Two large deck lids on a workboat need straight stiffeners under their 4 mm skins. One lid uses two of this piece and the other uses one, which makes 36 a year.

Where it is most confined, the stiffener butts between two cross bars with their facing sides 970 mm apart. It must be joined to them and to the lid's underside, all of aluminium. Beside it, 15 mm away at the closest, is the fixed edge of the hatch opening, so it must stay narrow: 40 mm at most.

A sponge gasket runs round the lid and pushes it up with 0.42 N per mm of edge. Hinges and latches hold the lid down only near the ends of the stiffener. Between them it should bow by no more than 1 mm, or the gasket starts to leak. People lift the lid by hand, so keep it light. Spray reaches it whenever the lid is open.

Stiffness decides this part; strength hardly matters. I take 30 by 60 box tube with a 2 wall in 6063-T6, standing on its narrow side. Its second moment of area is (30 × 60³ - 26 × 56³) / 12 = 159,500 mm⁴.

Over 970, and without counting any help from the skin, it bows 5 × 0.42 × 970⁴ / (384 × 70,000 × 159,500) = 0.43 mm. That is less than half of what is allowed. Lying flat, the same tube would bow well over 1 mm.

At 344 mm² of section the rail weighs about 0.9 kg. Its 30 width fits the narrow strip beside the hatch edge.

Both ends are sawn square, to suit the straight cross bars. With no holes and no handed features, one cut length serves all three places.

The part in OpenSCAD (millimetres):

```openscad
// Lid rail.

$fn = 96;

LID_FRAME = [30, 60, 2];  // width, depth, wall
LID_RAIL = 970;
eps = 0.01;

module tube_section(width, depth, wall) {
    difference() {
        square([width, depth], center = true);
        square([width - 2 * wall, depth - 2 * wall], center = true);
    }
}

// A length of a section along X.
module sawn(length) {
    rotate([90, 0, 90])
        linear_extrude(height = length)
            children();
}

sawn(LID_RAIL)
    tube_section(LID_FRAME[0], LID_FRAME[1], LID_FRAME[2]);
```
